Rear shell of a hand-held toy remote shaped like an egg, 41 across at z 25.5 and 57 tall. z from the foot, y to the rear, in mm.
- Front shell: rebate 0.7 deep under a 0.65 outer skin, from z 2.3 up. Sockets, 1.42 across flats and 4 deep, start at y -3.2 at x ±8.3, z 45. A boss at x 0, z 23.2 takes a 1.7 x 8 screw.
- Circuit board: y -2.2 to -3.2, 1.7 holes at the sockets and a 1.9 hole for the screw at x 0, z 23.2. Keys press it rearward.
- Cells: three LR44, 11.6 x 5.4, in line, with 5.5 of spring (8 when free) and two contacts 8 x 0.3 whose 2.4 wide tabs pass inside.
- Cell door: about 16 x 32, centred on z 26.5, with a 4 x 1.2 x 1.1 lug below and a 1.7 x 6 screw at z 39.4.
- Seam: 5 mm emitter at the top; 4.1 x 3.6 knob at z 17, -x side, tilted 15°, moving ±2.
- 200,000 a year.

The cells decide this shell. Three in line are 16.2 mm long. With the spring, both contacts and a contact's dimple they fill a bay 22.8 mm long and 12.2 wide. Its floor at y 2.6 stays clear of the board. Slots at both ends let the contacts' tabs through to be bent over behind.

The screw that joins the shells sits in that floor, sunk 1.7 mm, so it is hidden under the cells and the locked door. The door rests on a ledge at y 13, with a window for its lug at one end and a screw boss at the other.

Two 1.5 mm pegs run through the board into the front's sockets and fix board and shells together. Posts at x ±14.5, z 30 back the board against the keys.

The piece is moulded in ABS with a 1.4 mm wall. The cavity forms bay and ledge, and the core forms the lug's window, so no slide is needed. A lip of 0.65 x 0.6 mm lines up the seam.

CAD program (CadQuery, mm):

```python
"""Egg back."""

import math
import cadquery as cq

DRAFT = 1
SLIP = 0.2  # play of a moulded running fit, on the diameter
SNUG = 0.15  # play of a peg, a small journal or a glued seat
SWITCH_STEP = 2
PEG = 1.5
SCREW = (1.7, 6)
LONG_SCREW = (1.7, 8)
LEAD_IN = 0.3
EGG_RADIUS = 20.5
EGG_WAIST = 25.5
EGG_HEIGHT = 57
EGG_FLAT = 0.5
EGG_WALL = 1.4
EGG_LIP = (0.65, 0.6, 2.5)  # thickness and height of the back's lip, and the z at which it starts
EMITTER = (5, 8.6)
ARROW_Z = 30
SLIDER_Z = 17
SLIDER_TILT = 15
KNOB = (4.1, 3.6)
SLOT_END = 0.3  # the switch stops the slider this far from each end of its slot
EGG_BOARD_Y = -2.2  # its rear face
EGG_BOARD_THICK = 1
EGG_PEG = (8.3, 45)
EGG_POST = (14.5, ARROW_Z)
EGG_SCREW_Z = 23.2  # a driver passes the end of the free spring
EGG_SCREW_SUNK = 1.7
BAY_Z = (13.6, 36.4)
BAY_WIDTH = 12.2
BAY_FLOOR = 2.6
BAY_WALL = 1.2
DOOR = (16, 32, 4)  # width, height, corner radius
DOOR_Z = 26.5
DOOR_LEDGE = 13
DOOR_SCREW_Z = 39.4
DOOR_LUG = (4, 1.2, 1.1)  # width, reach, thickness
CONTACT = (8, 9, 0.3)
CONTACT_TAB = (2.4, 3.2)


def taper(x, z, d, y0, y1, draft=DRAFT / 2):
    """A boss or cored hole along y: d across at y0, and narrowing by the draft toward y1."""
    length = abs(y1 - y0)
    tip = d / 2 - length * math.tan(math.radians(draft))
    return cq.Solid.makeCone(d / 2, tip, length, cq.Vector(x, y0, z), cq.Vector(0, math.copysign(1, y1 - y0), 0))


def head_size(screw):
    return round(1.9 * screw[0], 1)


def toward(degrees):
    """A direction in the plane of the seam, from +x (0) toward up (90)."""
    return math.cos(math.radians(degrees)), 0, math.sin(math.radians(degrees))


BACK = cq.Plane((0, 0, 0), (-1, 0, 0), (0, 1, 0))
BOARD_FRONT = EGG_BOARD_THICK - EGG_BOARD_Y  # the board's front face, measured from y 0 toward -y
DOOR_EDGE = DOOR_Z - DOOR[1] / 2


def egg_radius(z):
    return EGG_RADIUS * math.sqrt(1 - ((z - EGG_WAIST) / (EGG_WAIST + EGG_FLAT if z < EGG_WAIST else EGG_HEIGHT - EGG_WAIST)) ** 2)


SLIDER_PLANE = cq.Plane((-egg_radius(SLIDER_Z), 0, SLIDER_Z), toward(90 + SLIDER_TILT), toward(180 + SLIDER_TILT))


def egg_outline(inset=0):
    """Half the egg's section in the plane of the seam, that far under its skin."""
    return (
        cq.Workplane("XZ")
        .moveTo(0, inset - EGG_FLAT)
        .ellipseArc(EGG_RADIUS - inset, EGG_WAIST + EGG_FLAT - inset, -90, 0)
        .ellipseArc(EGG_RADIUS - inset, EGG_HEIGHT - EGG_WAIST - inset, 0, 90)
        .close()
    )


def egg(inset=0, past=0):
    """The back half of the egg, that far under its skin, and so many degrees past the seam."""
    half = egg_outline(inset).revolve(180 + 2 * past, (0, 0, 0), (0, 1, 0))
    return half.rotate((0, 0, 0), (0, 0, 1), -past)


def seam_band(outer, inner, height):
    """A band all along the seam between two depths under the skin, which stands so far toward the front."""
    band = egg_outline(outer).extrude(height).cut(egg_outline(inner).extrude(height))
    return band.mirror("YZ", union=True)


def egg_shell():
    """Half an egg with its flat foot, the back's lip, and its halves of the emitter's hole and the slider's slot."""
    thick, height, start = EGG_LIP
    above = cq.Workplane("XY", origin=(0, 0, start)).box(100, 100, 100, centered=(True, True, False))
    lip = seam_band(EGG_WALL - thick, EGG_WALL, height).intersect(above)
    foot = cq.Workplane("XY", origin=(0, 0, -0.5)).box(20, 20, 1)
    emitter = cq.Workplane("XY", origin=(0, 0, EGG_HEIGHT - 4)).circle(EMITTER[0] / 2 + SNUG).extrude(5)
    length, width = KNOB[0] + 2 * (SWITCH_STEP + SLOT_END), KNOB[1] + SLIP
    slot = cq.Workplane(SLIDER_PLANE).workplane(offset=-3).rect(length, width).extrude(4)
    return egg().cut(egg(EGG_WALL, 5)).union(lip).cut(foot).cut(emitter).cut(slot)


def door_prism(grow, start, lean):
    """The door's outline, grown, from that depth out through the back; lean is the draft, and opens it outward."""
    outline = cq.Sketch().rect(DOOR[0] + 2 * grow, DOOR[1] + 2 * grow).vertices().fillet(DOOR[2] + grow)
    return (
        cq.Workplane(BACK)
        .workplane(offset=start)
        .center(0, DOOR_Z)
        .placeSketch(outline)
        .extrude(EGG_RADIUS + 1 - start, taper=-lean)
    )


def bay_block(grow, start):
    """The cell bay, grown, from that depth out to the door's ledge."""
    depth = DOOR_LEDGE + 0.1 - start
    wide = grow + depth * math.tan(math.radians(0.6))
    height = BAY_Z[1] - BAY_Z[0]
    return (
        cq.Workplane(BACK)
        .workplane(offset=start)
        .center(0, sum(BAY_Z) / 2)
        .rect(BAY_WIDTH + 2 * grow, height + 2 * grow)
        .workplane(offset=depth)
        .rect(BAY_WIDTH + 2 * wide, height + 2 * wide)
        .loft(ruled=True)
    )


def lug_window():
    """Through the door's ledge and under the skin."""
    width, reach, thick = DOOR_LUG
    return cq.Workplane("XY", origin=(0, DOOR_LEDGE - 2 * BAY_WALL, DOOR_EDGE - reach - SLIP)).box(
        width + 2 * SLIP, 2 * BAY_WALL + thick + SNUG, reach + SLIP + 0.8, centered=(True, False, False)
    )


fittings = (
    door_prism(BAY_WALL, DOOR_LEDGE - BAY_WALL, DRAFT)
    .union(bay_block(BAY_WALL, BAY_FLOOR - BAY_WALL))
    .union(taper(0, DOOR_SCREW_Z, 2 * SCREW[0] + 0.8, DOOR_LEDGE, DOOR_LEDGE - SCREW[1] - 0.5))
)
for x, z in (EGG_PEG, EGG_POST):
    for side in (-1, 1):
        fittings = fittings.union(taper(side * x, z, PEG + 1.8, EGG_RADIUS, EGG_BOARD_Y))
fittings = fittings.intersect(egg(EGG_WALL / 2, 30))

# locating pegs, with a lead-in
pegs = (
    cq.Workplane("XZ", origin=(0, EGG_BOARD_Y, 0))
    .pushPoints([(side * EGG_PEG[0], EGG_PEG[1]) for side in (-1, 1)])
    .circle(PEG / 2)
    .extrude(BOARD_FRONT + 3 + EGG_BOARD_Y)
    .faces("<Y")
    .chamfer(LEAD_IN)
)

part = (
    egg_shell()
    .union(fittings)
    .cut(door_prism(0, DOOR_LEDGE, DRAFT))
    .cut(bay_block(0, BAY_FLOOR))
    .union(pegs)
    .union(taper(0, EGG_SCREW_Z, head_size(LONG_SCREW) + 2.4, BAY_FLOOR - BAY_WALL, -0.3))
    .union(taper(0, EGG_SCREW_Z, 2 * LONG_SCREW[0] + 0.6, -0.3, EGG_BOARD_Y))
    .copyWorkplane(cq.Workplane(BACK).workplane(offset=BAY_FLOOR))
    .pushPoints([(0, EGG_SCREW_Z)])
    .cboreHole(LONG_SCREW[0] + SLIP, head_size(LONG_SCREW) + 0.4, EGG_SCREW_SUNK, BAY_FLOOR - EGG_BOARD_Y)
    .cut(cq.Workplane(obj=taper(0, DOOR_SCREW_Z, 0.8 * SCREW[0] + 0.04, DOOR_LEDGE, DOOR_LEDGE - SCREW[1] + 0.5, 0.3)))
)
for z, way in zip(BAY_Z, (1, -1)):  # slots for the contacts' tabs
    thick = CONTACT[2] + SNUG
    part = part.cut(
        cq.Workplane("XY", origin=(0, BAY_FLOOR / 2, z + way * thick / 2)).box(CONTACT_TAB[0] + SLIP, BAY_FLOOR, thick)
    )

result = part.cut(lug_window())
```
